The first of three covers along the roof of a punch press keeps dust and hands out of the space above the frame. It must lift off for service.

- It stands over two side plates whose outer faces are 800 mm apart.
- Four M6 threaded seats carry it, 80 mm above the plates' top edges, at 347 mm either side of the machine's middle.
- It fills the length between two seams 784 mm apart. The seats lie 120 mm in from each seam.
- Its outside must continue the neighbouring covers: a flat top 714 mm wide, 45° slopes 43 mm wide, then upright sides 800 mm apart.
- It must not rub on the plates or on its neighbours.
- No load but its own weight; one person should be able to lift it.
- Indoors, oil mist. Quantity: 60 a year.

The profile has only parallel bends, so one blank does it: 2 mm DC01, laser-cut, with four 45° bends, then powder-coated against the oil mist. Nothing is welded.

The bends stiffen the long edges. The developed width is about 910 mm, so the cover weighs 910·781·2·7.85·10⁻⁶ = 11 kg, which one person can lift.

The length is 781 mm, which leaves 1.5 mm to each seam. The upright sides end 2 mm above the frame plates, so all the weight rests on the four seats and the edges don't rattle. The 6.6 mm holes let the M6 screws take up small errors between seats.

The model, in OpenSCAD:

```openscad
// Front roof cover, drawn in its place on the machine:
// x from the machine's middle, y from the near end of the side plates, z up from the floor.

$fn = 96;
eps = 0.01;

CLEARANCE = 6.6; // M6
SKIN = 2; // thickness of the sheet
SKIN_R = 4; // inner radius of the bends
FRAME_HALF = 400;
FRAME_TOP = 1992;
HOOD_CHAMFER = 43;
ROOF_Z = 2074;
HOOD_GAP = 2;
HOOD_HALF = FRAME_HALF - HOOD_CHAMFER;
ROOF_SEAM_Y = [416, 1200];
SEAM_GAP = 1.5;
HOOD_SCREW_X = [-347, 347];
SCREW_LENGTH = 12;
SCREW_INSET = 120;

rim_z = FRAME_TOP + HOOD_GAP;
bend_r = SKIN_R + SKIN; // outer radius of the bends
run_out = 2 * bend_r;   // keeps the bottom corners clear of the rounding

// An outline from its right half.
function symmetric(half) = concat(
    half,
    [for (i = [len(half) - 1 : -1 : 0]) [-half[i][0], half[i][1]]]
);

module outline() {
    polygon(symmetric([
        [FRAME_HALF, rim_z - run_out],
        [FRAME_HALF, ROOF_Z - HOOD_CHAMFER],
        [HOOD_HALF, ROOF_Z]
    ]));
}

// The bent sheet, open at the bottom.
module section() {
    difference() {
        offset(r = bend_r) offset(delta = -bend_r) outline();
        offset(r = SKIN_R) offset(delta = -bend_r) outline();
        translate([-FRAME_HALF - 1, rim_z - run_out - 1])
            square([2 * FRAME_HALF + 2, run_out + 1]);
    }
}

module roof_cover() {
    near = ROOF_SEAM_Y[0] + SEAM_GAP;
    far = ROOF_SEAM_Y[1] - SEAM_GAP;

    difference() {
        translate([0, far, 0])
            rotate([90, 0, 0])
                linear_extrude(height = far - near)
                    section();

        // Clearance holes
        for (x = HOOD_SCREW_X, y = [ROOF_SEAM_Y[0] + SCREW_INSET, ROOF_SEAM_Y[1] - SCREW_INSET])
            translate([x, y, ROOF_Z - SCREW_LENGTH])
                cylinder(d = CLEARANCE, h = SCREW_LENGTH + eps);
    }
}

roof_cover();
```
